Wanted: a propeller that pushes a small boat's bow sideways, equally well to port and starboard.

It works in a straight tunnel of 92 mm bore, on a flooded motor that sits in the middle. The motor's rotating bell is 46.4 mm across. Taking the bell's end boss as zero, its cylinder starts 1 mm below and runs on to 20.5 mm below. A 4 mm shaft stands 5 mm above. Four M3 holes, 2 mm deep, lie on a 12 mm circle round the shaft.

We need 15 N at 3,000 rpm; the motor has 0.15 N m. Sea water, some sand and weed. 100 a year.

The motor blocks the middle, so only a ring of water is left to push. Between 52 and 88 mm diameter that is 0.004 m², and 15 N needs about 1.9 m/s through it. A pitch of 54 mm at 50 turns a second gives 2.7 m/s, which leaves room for slip.

The hub is a cup of 52 mm over the bell, with a 47.2 mm bore and a 4.2 mm web. Four screws clamp the web to the boss. The cup brings the blades round the motor instead of beyond it.

Three blades reach 88 mm, 2 mm short of the wall. Each is thickest in the middle, 2 mm at the tip and 3.3 mm where it leaves the hub, and the same towards both edges, so it works alike in both directions.

PA12 doesn't corrode. Powder printing builds cup and twisted blades in one piece without a mould, which suits 100 a year.

The model, in build123d:

```python
"""Propeller."""

from build123d import *

CLEAR = {3: 3.4, 4: 4.5, 5: 5.5, 6: 6.6, 8: 9, 10: 10.2}
OUTRUNNER_D = 46.4
PROP_SCREWS = [(6, 0), (0, 6), (-6, 0), (0, -6)]
PROP_D, PROP_PITCH, PROP_H, PROP_HUB, PROP_WEB, BLADES = 88, 54, 18, 52, 4.2, 3
BLADE_SECTIONS = [(0, 1), (18, 1.7), (36, 2), (54, 1.7), (72, 1)]  # angle, thickness at the tip


def half_section(points):
    """The outline of a turned piece through (diameter, z); a third number chamfers that corner."""
    out = []
    for before, here, after in zip(points[-1:] + points[:-1], points, points[1:] + points[:1]):
        corner = Vector(here[0] / 2, here[1])
        if len(here) == 2:
            out.append(corner)
        else:
            out += [corner + (Vector(p[0] / 2, p[1]) - corner).normalized() * here[2] for p in (before, after)]
    return [(p.X, p.Y) for p in out]


def turned(points):
    with BuildSketch(Plane.XZ) as sketch:
        with BuildLine():
            Polyline(*half_section(points), close=True)
        make_face()
    return sketch.sketch


low, root = PROP_WEB - 1 - PROP_H, PROP_HUB / 2 - 1.5
with BuildPart() as blade:
    for angle, thick in BLADE_SECTIONS:
        with BuildSketch(Plane.XZ.rotated((0, 0, angle))):
            with Locations((root, low + 3 + PROP_PITCH * angle / 360)):
                Polygon((0, -0.9 * thick), (PROP_D / 2 - root, -thick / 2), (PROP_D / 2 - root, thick / 2), (0, 0.9 * thick), align=None)
    loft()
with BuildPart() as propeller:
    revolve(turned([(5, 0), (OUTRUNNER_D + 0.8, 0), (OUTRUNNER_D + 0.8, low - 1), (PROP_HUB, low - 1), (PROP_HUB, PROP_WEB, 2), (5, PROP_WEB)]), Axis.Z)
    with PolarLocations(0, BLADES):
        add(blade.part)
    with Locations(*PROP_SCREWS):
        Cylinder(CLEAR[3] / 2, 3 * PROP_WEB, mode=Mode.SUBTRACT)

result = propeller.part
```
